A quartz flow cell is pressed down on its gasket by this clamp, which must not touch the quartz itself; the press takes about 100 N, and 600 clamps are needed a year. Measured in millimetres from the middle of the cell's channel (x right, y rearward, z up), the cell is 3.5 x 13.4 in plan with its top at z = 2, under a rubber pad 1 mm thick that is to be squeezed to 0.8, and a mirror on its left side reaches x = -2.25. The clamp stands on a flat arm at z = -1.2 with M3 threads at x = -5.5, y = ±4; light enters from the rear and leaves to the right, stray reflections spoil the reading, and everything slides into a 30 mm bore centred at z = -4.

Light leaves to the right, so the clamp can stand only on the left and reach over the cell like a bracket. I mill it from aluminium bar and anodise it black against reflections.

Its leg is 6.4 mm wide and ends at x = -2.6, clear of the mirror by 0.35. When the leg seats on the arm, the pocket's roof is at z = 2.8, so the pad is squeezed to exactly 0.8 however hard the screws are turned. Foot, step and pocket are cut in one set-up for that reason. The pocket's rim holds the pad in place and stays 0.3 mm above the quartz.

Over the pocket 2.2 mm of metal remains. With 100 N at 1.8 mm it sees 6 x 100 x 1.8 / (17 x 2.2²) = 13 MPa. The screws sit 3.5 mm from the leg's outer edge and the load 9, so they share 257 N, which is easy for two M3.

The part in build123d (millimetres):

```python
"""Cell clamp."""

from build123d import *

CUT = Mode.SUBTRACT
CLEAR = {2: 2.4, 3: 3.4, 4: 4.5}
CHANNEL = 1.1
CELL_L = 11
CELL_H = 4
QUARTZ_T = 1.2
CELL_W = CHANNEL + 2 * QUARTZ_T
SQUEEZED = 0.8
CELL_SEAT = -CELL_H / 2 - SQUEEZED
NEST, ARM_TOP = (CELL_W + 0.1, CELL_L + 2 * QUARTZ_T + 0.2), CELL_SEAT + 1.6
CLAMP_STEP = 2.3
CLAMP_TOP = 5
CLAMP_SCREWS = [(-5.5, -4), (-5.5, 4)]


def block(xs, ys, zs, mode=Mode.ADD):
    with Locations((xs[0], ys[0], zs[0])):
        Box(xs[1] - xs[0], ys[1] - ys[0], zs[1] - zs[0], align=Align.MIN, mode=mode)


def bore(d, depth, *places):
    with Locations(*places):
        Cylinder(d / 2, depth, align=(Align.CENTER, Align.CENTER, Align.MAX), mode=CUT)


def cell_nest(z, depth):
    """The pocket that holds the rubber pad above the quartz cell, with relieved corners."""
    with BuildSketch(Plane.XY.offset(z)) as nest:
        Rectangle(*NEST)
        with GridLocations(NEST[0] - 0.6, NEST[1] - 0.6, 2, 2):
            Circle(0.75)
    extrude(nest.sketch, amount=depth, mode=CUT)


with BuildPart() as clamp:
    block((-9, 3.5), (-8.5, 8.5), (ARM_TOP, CLAMP_TOP))
    block((-2.6, 3.5), (-8.5, 8.5), (ARM_TOP, CLAMP_STEP), CUT)
    cell_nest(-CELL_SEAT, -1)
    bore(CLEAR[3], 10, *[(x, y, CLAMP_TOP) for x, y in CLAMP_SCREWS])

result = clamp.part
```
